A small tracked robot needs 20,000 fixed wheel axles a year, each standing out from a side plate and carrying a free-turning wheel. The axle's root rests on a 0.8 mm washer against a 2 mm plate, and an M3 x 8 screw comes through from behind, in some places with a second such washer under its head. From the root face, the wheel's two ball bearings (4 mm bore, 2.5 mm wide) begin at 14.1 mm and end at 36.3 mm; the wheel must stay on, turn freely and come off with a screwdriver. On a door strip it takes 33 N across the axle, 25.2 mm from the root, indoors and dry.

The axle is a cantilever with a stop for the inner bearing, so it has two diameters: 6 mm up to a shoulder at 14.1 mm, then 3.98 mm, which slides into the 4 mm bores. At the shoulder the load gives 33 x 11.1 = 366 N mm, or 59 MPa in the thinner part. 303 stainless carries this, does not rust and turns cleanly at this volume.

The root is tapped M3, 7.5 mm deep. The screw engages 5.2 mm, or 4.4 mm with the second washer. To keep the foot from tipping it must clamp with at least 33 x 25.2 / 2.7 = 308 N, which an M3 screw gives easily. The drilled hole ends more than 3 mm before the shoulder, so the step stays solid.

The tip is tapped M2 for a retaining screw with a collar. The axle is 36.7 mm long, 0.4 mm beyond the outer bearing, so the tightened screw cannot pinch the wheel.

The part in build123d (millimetres):

```python
"""Axle."""

from build123d import *

UP = (Align.CENTER, Align.CENTER, Align.MIN)
SHEET = 2
WHEEL_GAP = 17
TRACK_MID = 26
WHEEL_IN, WHEEL_OUT = TRACK_MID - WHEEL_GAP / 2, TRACK_MID + WHEEL_GAP / 2
BEARING_LIP = 0.6
AXLE_D, AXLE_SEAT_D, AXLE_FLOAT = 6, 3.98, 0.4
WASHER_T = 0.8
AXLE_SHOULDER = WHEEL_IN - SHEET - BEARING_LIP - WASHER_T
AXLE_L = WHEEL_OUT + SHEET + BEARING_LIP + AXLE_FLOAT - WASHER_T
ROOT_THREAD, TIP_THREAD = (3, 7.5, 10), (2, 7, 9)  # size, thread depth, drilled depth
EDGE, LEAD_IN = 0.3, 0.15


def tapped_hole(size, thread, drilled):
    """Half the section of a blind tapped hole that runs up y from the origin, with the drill's point."""
    core = (size - {2: 0.4, 3: 0.5, 4: 0.7}[size]) / 2
    return [(0, 0), (size / 2 + LEAD_IN, 0), (size / 2, LEAD_IN), (size / 2, thread), (core, thread), (core, drilled), (0, drilled + 0.6 * core)]


with BuildPart() as axle:
    Cylinder(AXLE_D / 2, AXLE_SHOULDER, align=UP)
    Cylinder(AXLE_SEAT_D / 2, AXLE_L, align=UP)
    ends = axle.edges().filter_by(GeomType.CIRCLE).sort_by(Axis.Z)
    chamfer([ends[0], ends[-1]], EDGE)
    with BuildSketch(Plane.XZ):
        Polygon(*tapped_hole(*ROOT_THREAD), align=None)
        Polygon(*[(r, AXLE_L - z) for r, z in tapped_hole(*TIP_THREAD)[::-1]], align=None)
    revolve(axis=Axis.Z, mode=Mode.SUBTRACT)

result = axle.part
```
